A robot arm's first joint needs a seat on top of its pedestal. Datum: the arm's axis on the pedestal's top face.

- Pedestal: a plate 276 mm square with M16 threads at x and y ±106 mm. Two 10 mm dowels stand up 15 mm at (108, 78) and (−108, −78).
- Joint: a spigot 207.9 mm across enters from above to a depth of 25 mm. Its rim rests at z 89.9 mm. Thirteen mm below the rim it has ten radial M8 threads every 30° except at 0° and 180°, and at 0° a 6 mm pin that stands out 2.5 mm.
- Leads come up through the middle.
- Load: 1500 Nm of tilting and 1500 Nm about the axis, reversing.
- A gauge hole for setting the joint's zero is wanted at 0°.
- Indoors; 200 a year.

A round socket has to end in a square bolt pattern, with metal between them. Turned from solid, most of the block would be chips; a die isn't paid back by 200 a year. So it is sand-cast in A356 and milled all over.

The barrel is 242 mm across. Round the 208 mm socket it leaves 17 mm, enough to sink the heads of the ten M8 screws. Bolts at ±106 mm stand 150 mm from the axis, so a 30 mm washer still clears the barrel by 14 mm and needs no pocket.

The plate is 256 mm square and 25 mm thick. Tilting pulls two bolts at 234 mm from the far edge with 1500 / (2 × 0.234) = 3.2 kN each, little for M16.

Below the socket the bore is 200 mm. The spigot ends 1 mm above that step, so it seats on its rim alone. A keyway takes the pin. The plate's edges are broken by 0.4 mm, and the foot is painted, but for its underside, rim, socket, keyway, holes and the washers' seats: the spigot has only 0.05 mm of play a side, which a coat of paint would fill.

With dowels at (108, 78) and (−108, −78), the foot would also fit its bolts and dowels half a turn round. That would put the joint's zero 180° out and send the arm the wrong way. So the foot's second dowel hole is at (−112, −78), and the pedestal's designer is asked to move the dowel there by the same 4 mm before either part is made: this foot doesn't go over a dowel at (−108, −78). Turned round, the foot still drops over the dowels, but its bolt holes then stand 4 mm off the threads; the M16 bolts have only 0.75 mm of play a side, and can't be started.

The model, in CadQuery:

```python
"""Arm foot."""

import math
import cadquery as cq

CLEAR = {3: 3.4, 4: 4.5, 5: 5.5, 6: 6.6, 8: 9, 10: 11, 12: 13.5, 16: 17.5, 20: 22}
SUNK_HEAD = 2.24  # ISO 10642 head, in diameters
LEAD_IN = 0.5
EDGE_BREAK = 0.4  # on the cut edges that a hand meets
TEN = (30, 60, 90, 120, 150, 210, 240, 270, 300, 330)
PORT_OUTER, PORT_R, PORT_DEPTH, PORT_SCREW, PORT_PIN = 121, 104, 26, 8, 6
PIN_OUT, KEYWAY_PLAY = 2.5, 0.04
MARK_D, MARK_DEPTH, MARK_IN = 3, 1.5, 4  # a gauge with two pins goes into a hole on each side of a joint's gap to set its zero
PORT_SINK = 1
SINK_DEPTH = 2
JOINT_GAP = 2.1
SHOULDER_BRANCH_Z = 128
SHOULDER_RISE = 220
FOOT_PLATE, FOOT_CORNER, FOOT_T, FOOT_BOLT, FOOT_DOWEL, DOWEL_D, FOOT_BORE = 256, 12, 25, 106, (108, 78), 10, 100
DOWEL_SHIFT = 4  # the second dowel stands so much further out, so that the foot can't be bolted on half a turn round
FOOT_HEIGHT = SHOULDER_RISE - SHOULDER_BRANCH_Z - JOINT_GAP


def polar(r, angle):
    return r * math.cos(math.radians(angle)), r * math.sin(math.radians(angle))


def corners(x, y):
    return [(x, y), (-x, y), (-x, -y), (x, -y)]


def countersunk(body, plane, d, depth, above=0):
    """A hole for an ISO 10642 screw whose head ends `above` below the plane."""
    head = SUNK_HEAD * d / 2
    return (
        body.copyWorkplane(cq.Workplane(plane))
        .pushPoints([(0, 0)])
        .cskHole(CLEAR[d], 2 * (head + above), 90, depth + above)
    )


def keyway_depth():
    return (PORT_DEPTH + PORT_PIN) / 2 + 1


FOOT_DOWELS = [FOOT_DOWEL, (-FOOT_DOWEL[0] - DOWEL_SHIFT, -FOOT_DOWEL[1])]

plate = (
    cq.Workplane("XY")
    .box(FOOT_PLATE, FOOT_PLATE, FOOT_T, centered=(True, True, False))
    .edges("|Z")
    .fillet(FOOT_CORNER)
    .faces("|Z")
    .edges()
    .chamfer(EDGE_BREAK)
)
barrel = (
    cq.Workplane("XY", origin=(0, 0, FOOT_T))
    .circle(PORT_OUTER)
    .extrude(FOOT_HEIGHT - FOOT_T)
    .faces(">Z")
    .edges()
    .chamfer(EDGE_BREAK)
)
part = plate.union(barrel)
part = part.faces(">Z").workplane(origin=(0, 0, FOOT_HEIGHT)).hole(2 * FOOT_BORE)

# The port's socket, its keyway and its screw holes
part = part.faces(">Z").workplane(origin=(0, 0, FOOT_HEIGHT)).hole(2 * PORT_R, PORT_DEPTH)
part = part.faces(">Z").edges(cq.selectors.RadiusNthSelector(0)).chamfer(LEAD_IN)
keyway = (
    cq.Workplane("XY", origin=(PORT_R, 0, FOOT_HEIGHT))
    .slot2D(2 * PIN_OUT + PORT_PIN + KEYWAY_PLAY, PORT_PIN + KEYWAY_PLAY)
    .extrude(-keyway_depth())
)
part = part.cut(keyway)
above = SINK_DEPTH + 1
for angle in TEN:
    x, y = polar(PORT_OUTER - PORT_SINK + above, angle)
    place = cq.Plane(
        origin=(x, y, FOOT_HEIGHT - PORT_DEPTH / 2),
        xDir=(0, 0, 1),
        normal=(*polar(1, angle), 0),
    )
    part = countersunk(part, place, PORT_SCREW, PORT_OUTER - PORT_R + 1, above)

mark = (
    cq.Workplane("YZ", origin=(PORT_OUTER, 0, FOOT_HEIGHT - MARK_IN))
    .circle(MARK_D / 2)
    .extrude(-MARK_DEPTH)
)
part = part.cut(mark)

plate_top = cq.Workplane("XY", origin=(0, 0, FOOT_T))
part = part.copyWorkplane(plate_top).pushPoints(corners(FOOT_BOLT, FOOT_BOLT)).hole(CLEAR[16], FOOT_T)
part = part.copyWorkplane(plate_top).pushPoints(FOOT_DOWELS).hole(DOWEL_D + 0.05, FOOT_T)

result = part
```
